A fuse protects a battery pack only if no current can get round it. The plus strap's upright leg, 9 mm wide, stands 0.5 mm in front of the live copper link that the fuse's other end is soldered to. Measured from the link's lower edge, the leg comes up from below and ends 3.65 mm above; the fuse's body begins at 3.75 mm. Fill that gap with something that keeps the two apart, also after the fuse has blown and 14.4 V stands across them. It must stay put while the strap is soldered. 40,000 a year.

Fibre paper suits this place: it insulates far more than 14.4 V needs, and doesn't melt when the strap is soldered next to it, as many films would. The 0.5 mm sheet fills the gap, and its adhesive holds it on the link.

The pad is 11 mm wide, so it stands out 1 mm past each side of the strap. At 4 mm high it reaches from the fuse's body to 0.25 mm below the link's edge, where the strap could otherwise touch the bare corner. The corners have a 1 mm radius. A plain steel-rule die cuts it.

The model, in CadQuery:

```python
"""Fuse pad. It keeps the plus strap off its link, so that all current passes the fuse."""

import cadquery as cq

CARD_T = 0.5
FUSE_PAD = (11, 4, 1)


def die_cut(length, width, corner, thickness):
    return (
        cq.Workplane("XY")
        .rect(length, width)
        .extrude(thickness)
        .edges("|Z")
        .fillet(corner)
    )


result = die_cut(*FUSE_PAD, CARD_T)
```
